A rover's 190 g pack, 126 x 36 x 23 mm, stands on its long edge across the rover, in a space 45 mm long and 152 mm wide. The tray bolts to the floor with two M3 screws, 71.5 mm either side of its centre. Foam strips, 122 x 8 x 6 mm and 20 kPa at a quarter of squeeze, grip the pack's sides. The pack's leads leave its near end 18 to 28 mm above its foot, and turn upward; at the far end two 3.2 mm supply wires run down outside, 1.5 mm forward of the centre, and need tying 27 mm up. Underneath go a 12 x 5 x 1.2 mm thermistor, with its lead leaving forward 21 mm toward the near end, in line with the hole it rises through, and a 15 x 0.4 mm lifting ribbon. A 6 x 9.4 mm post stands 71 mm toward the far end and 15.4 mm forward. The pack may reach 60 °C. 20 a year.

The tray is one PETG print, built on its floor. PETG stays firm at 60 °C, and printing gives all the small recesses for nothing.

The side walls are 32.4 mm apart. That leaves 4.7 mm beside the pack, so each 6 mm foam strip is squeezed by 22% and presses with about 17 N. Foam alone would let the foot wander, so three pairs of ribs centre it with 0.6 mm a side; their sloping tops guide the pack in.

End walls stop the pack with 0.8 mm of play at each end. The near one is only 15 mm high, so the leads pass over it. The far one is 32 mm high and has two slots for a cable tie, with a groove 1.2 mm deep that keeps the tie off the pack.

The 2 mm floor has beds for thermistor and ribbon, so the pack stands flat. The bolts sit in ears outside the end walls, and one corner is notched for the post.

The model, in CadQuery:

```python
"""Battery tray. The origin is midway between the bolts, on the underside; -x is forward and +y is toward the far end.
The x values in WIRE_HOLE, SLOT_X, SLOT_BOLTS, ANCHOR_X and GUARD_AT count from the rover's middle."""

import cadquery as cq

M3_CLEAR = 3.4
PRINT_GAP = 0.3
WIRE_HOLE = (43, -21)
TIE_W = 2.5
TIE_T = 1
SLOT_X, SLOT_W, SLOT_H, SLOT_WALL, SLOT_FLOOR = 77.1, 37.4, 36, 2.5, 2
PACK_RIBS, PACK_RIB_H = 45, 8  # pitch and height of the ribs that centre the pack's foot
SLOT_BOLTS, SLOT_EAR = [(SLOT_X, -71.5), (SLOT_X, 71.5)], 8  # outside the end walls
BATTERY_SIZE, BATTERY_Y = (23, 126, 36), 1
END_WALL, END_PLAY, NEAR_WALL_H, FAR_WALL_H = 3, 0.8, 15, 32  # the walls that stop the pack; its leads leave over the near one
POCKET_L = BATTERY_SIZE[1] + 2 * END_PLAY
SLOT_L = POCKET_L + 2 * END_WALL
SLOT_END = BATTERY_Y + SLOT_L / 2
SUPPLY_D, ANCHOR_X, ANCHOR_H, ANCHOR_SINK = 3.2, 75.6, 27, 1.2  # the supply pair, and the tie that holds it to the far wall
ANCHOR_W = 2 * SUPPLY_D + PRINT_GAP
RIBBON_W = 15
RIBBON_T = 0.4
RIBBON_START = 0
THERMISTOR_SIZE = (12, 5, 1.2)  # in the tray's floor, under the pack
GUARD_AT, GUARD_SIZE = (61.7, 71), (6, 9.4, 36)


def row(count, pitch):
    return [(k - (count - 1) / 2) * pitch for k in range(count)]


UP = (True, True, False)

long, wide, thick = THERMISTOR_SIZE
foot, wall, slot = BATTERY_SIZE[0] / 2 + 2 * PRINT_GAP, SLOT_W / 2 - SLOT_WALL, TIE_T + 2 * PRINT_GAP

tray = (
    cq.Workplane(origin=(0, BATTERY_Y, 0))
    .box(SLOT_W, SLOT_L, SLOT_H, centered=UP)
    .cut(cq.Workplane(origin=(0, BATTERY_Y, SLOT_FLOOR)).box(2 * wall, POCKET_L, SLOT_H, centered=UP))
)
for y, height in [(SLOT_END - SLOT_L, NEAR_WALL_H), (SLOT_END, FAR_WALL_H)]:
    tray = tray.cut(cq.Workplane(origin=(0, y, height)).box(2 * wall, 2 * END_WALL, SLOT_H, centered=UP))

# room for the post
tray = tray.cut(
    cq.Workplane(origin=(GUARD_AT[0] - SLOT_X, GUARD_AT[1], 0))
    .box(*[size + 2 * PRINT_GAP for size in GUARD_SIZE], centered=UP)
)

# two slots for the tie, and a groove that keeps it off the pack
anchor = cq.Workplane(origin=(ANCHOR_X - SLOT_X, SLOT_END - END_WALL, ANCHOR_H))
tray = tray.cut(anchor.box(ANCHOR_W + 2 * slot, 2 * ANCHOR_SINK, TIE_W + 2 * PRINT_GAP))
tray = tray.cut(
    anchor.pushPoints([(x, 0) for x in row(2, ANCHOR_W + slot)])
    .box(slot, 2 * END_WALL, TIE_W + 2 * PRINT_GAP)
)

for y in row(3, PACK_RIBS):
    rib = (
        cq.Workplane("XZ", origin=(0, y, 0))
        .polyline([(foot, 0), (wall, 0), (wall, 2 * PACK_RIB_H), (foot, PACK_RIB_H)])
        .close()
        .extrude(1, both=True)
    )
    tray = tray.union(rib).union(rib.mirror("YZ"))

ears = (
    cq.Workplane()
    .slot2D(2 * SLOT_BOLTS[1][1] + SLOT_EAR, SLOT_EAR, 90)
    .pushPoints([(0, y) for _, y in SLOT_BOLTS])
    .circle(M3_CLEAR / 2)
    .extrude(SLOT_FLOOR)
)
tray = tray.union(ears)

# bed of the ribbon
tray = tray.cut(
    cq.Workplane(origin=(0, RIBBON_START - 1, SLOT_FLOOR - RIBBON_T))
    .box(RIBBON_W + 1, SLOT_END - END_WALL - RIBBON_START + 1, RIBBON_T, centered=(True, False, False))
)

# bed of the thermistor, and the way of its lead
bed = cq.Workplane(origin=(0, WIRE_HOLE[1], SLOT_FLOOR - thick))
tray = tray.cut(bed.box(long + 2 * PRINT_GAP, wide + 2 * PRINT_GAP, thick, centered=UP))
tray = tray.cut(bed.center(-SLOT_W / 2, 0).box(SLOT_W, 3, 2 * thick, centered=UP))

result = tray
```
